A welding head's protective glass, 22 mm across and 2 thick, must be changed at the robot without tools. This part carries it into a slot 27.1 mm wide and 10.3 high, whose back is a half round centred 7.5 mm behind the beam; the slot's mouth is 24 mm in front of it. A 3 mm lid closes the carrier from above and presses on a PTFE ring, 22 mm across and 2 thick, that lies on the glass. A front plate is screwed to its end with two M3, 16 mm apart. The laser needs 18 mm of free opening, and argon at 0.5 bar below the glass mustn't leak past its edge. Spares are loaded at a bench. Robots built: 300 a year, one carrier each.

The glass should be sealed at the bench, not by the act of sliding it in, because an O-ring dragged along a slot gets torn. So the carrier holds a whole stack: a 1.5 mm O-ring squeezed to 1.15, the glass, then the PTFE ring. Together they are 5.15 mm high, exactly the depth of the 22.1 mm seat, and the lid clamps them with two M3 screws, one before the glass and one behind.

The body is 7 mm thick. That leaves a ledge of 1.85 mm under the O-ring, round the 18 mm opening. With the lid it stands 10 mm high in a slot of 10.3 and slides freely.

It is 27 mm wide, 0.1 less than the slot, so a little argon can still pass round it. I mill it from 6061-T6 in two set-ups, tap the end for the front plate in a jig, and anodise it against wear.

The part in build123d (millimetres):

```python
"""Window drawer."""

import math
from typing import NamedTuple
from build123d import *

X, Y, Z = Vector(1, 0, 0), Vector(0, 1, 0), Vector(0, 0, 1)
LEAD_IN = 0.8  # chamfer on seats and spigots
PITCH = {3: 0.5, 4: 0.7, 5: 0.8, 6: 1, 8: 1.25, 10: 1.5, 11: 1, 12: 1.75, 16: 2, 20: 2.5, 24: 3, 25: 1.5, 32: 1.5}
CORE = {3: 2.5, 4: 3.3, 5: 4.2, 6: 5, 8: 6.8, 10: 8.5, 11: 10, 12: 10.2, 16: 14, 20: 17.5, 24: 21, 25: 23.5, 32: 30.5}
POINT, REAM_STOCK = 140, 0.2  # the drills' point angle; what they leave for the reamer
SQUEEZED = 1.15
DOWEL_FLOAT = 1
DOWEL_LEAD = 0.5


class Holes(NamedTuple):
    """Like holes in one face, whose z points out of the metal. kind: through, blind, tap, tap through, ream, blind ream, recess, seat (H7, with a lead-in) or slot (along x, for a dowel)."""
    face: Plane
    spots: list
    d: float
    depth: float
    kind: str
    sink: tuple = ()  # counterbore: diameter and depth; countersink or lead-in: diameter
    above: float = 0  # how far a recess also clears what stands above the face


def level(z, x=0, y=0):
    return Plane((x, y, z), X, Z)


def under(z, x=0, y=0):
    return Plane((x, y, z), X, -Z)


def ahead(x, y=0, z=0):
    """A face that looks to +x; its x and y are the piece's y and z."""
    return Plane((x, y, z), Y, X)


def polar(r, angle):
    return r * math.cos(math.radians(angle)), r * math.sin(math.radians(angle))


def ring(count, circle, start=0):
    return [polar(circle / 2, start + 360 * k / count) for k in range(count)]


MIDDLE = [(0, 0)]


def tapped(face, spots, size, length, through=False):
    return Holes(face, spots, size, length, "tap through" if through else "tap")


def seat(face, d, depth, lead_in=LEAD_IN):
    return Holes(face, MIDDLE, d, depth, "seat", (d + 2 * lead_in,))


def drilled_depth(holes):
    return holes.depth + (3 * PITCH[holes.d] if holes.kind == "tap" else 0.5 if holes.kind == "blind ream" else 0)


WINDOW_BLOCK = (48, 48, 56)
GLASS, GLASS_SEAL_T, APERTURE = (22, 2), 2, 18  # the protective window
DRAWER_W = 27
DRAWER_T = 7
DRAWER_BOLTS = [(8, 0), (-8, 0)]
DRAWER_BACK = 7.5
DRAWER_LID_BOLTS = ring(2, 31)
DRAWER_CUTS = {  # origin on the beam, at its top
    "glass seat": seat(level(0), GLASS[0] + 0.1, GLASS_SEAL_T + GLASS[1] + SQUEEZED, 0.5),
    "beam way": Holes(level(0), MIDDLE, APERTURE, DRAWER_T, "through"),
    "front screws": tapped(ahead(WINDOW_BLOCK[0] / 2, z=-DRAWER_T / 2), DRAWER_BOLTS, 3, 7),
    "lid screws": tapped(level(0), DRAWER_LID_BOLTS, 3, DRAWER_T, True),
}


def section(points):
    """A half section (r, z), ready to revolve about z."""
    with BuildSketch(Plane.XZ) as sketch:
        Polygon(*points, align=None)
    return sketch.sketch


def spun(points):
    with BuildPart() as body:
        revolve(section(points), Axis.Z)
    return body.part


def slot_outline(width):
    with BuildSketch() as outline:
        SlotCenterToCenter(2 * DOWEL_FLOAT, width)
    return outline.sketch


def slot_shape(holes):
    with BuildPart() as slot:
        extrude(slot_outline(holes.d), -holes.depth)
        extrude(under(0) * slot_outline(holes.sink[0]), DOWEL_LEAD, taper=45)
    return slot.part


def hole_shape(holes):
    """What one of the holes takes away, its mouth on z = 0."""
    if holes.kind == "slot":
        return slot_shape(holes)
    r, depth, top = holes.d / 2, holes.depth, holes.above or 0.5 * (holes.kind != "recess")
    side = [(r, top)]
    if len(holes.sink) == 2:
        side = [(holes.sink[0] / 2, top), (holes.sink[0] / 2, -holes.sink[1]), (r, -holes.sink[1])]
    elif holes.sink:
        side = [(holes.sink[0] / 2, 0), (r, r - holes.sink[0] / 2)]
    side.append((r, -depth))
    if holes.kind in ("tap", "blind ream"):
        r, depth = (CORE[holes.d] if holes.kind == "tap" else holes.d - REAM_STOCK) / 2, drilled_depth(holes)
        side += [(r, -holes.depth), (r, -depth)]
    if holes.kind in ("tap", "blind", "blind ream"):
        depth += r / math.tan(math.radians(POINT / 2))
    return spun([(0, side[0][1]), *side, (0, -depth)])


def machine(cuts):
    """Takes the listed holes, recesses and seats out of the piece that is being built."""
    for holes in cuts.values():
        with Locations(*[holes.face.location * Pos(*spot) for spot in holes.spots]):
            add(hole_shape(holes), mode=Mode.SUBTRACT)


def arch_outline(r, drop):
    """Round on top, with straight sides that drop below the middle."""
    with BuildSketch() as outline:
        with BuildLine():
            top = CenterArc((0, 0), r, 0, 180)
            Polyline(top @ 1, (-r, -drop), (r, -drop), top @ 0)
        make_face()
    return outline.sketch


def drawer_outline(play=0, beyond=0):
    """Round behind the beam, and straight to the window block's front."""
    return Pos(-DRAWER_BACK, 0) * Rot(0, 0, 90) * arch_outline((DRAWER_W + play) / 2, DRAWER_BACK + WINDOW_BLOCK[0] / 2 + beyond)


with BuildPart() as drawer:
    extrude(drawer_outline(), DRAWER_T, dir=-Z)
    machine(DRAWER_CUTS)

result = drawer.part
```
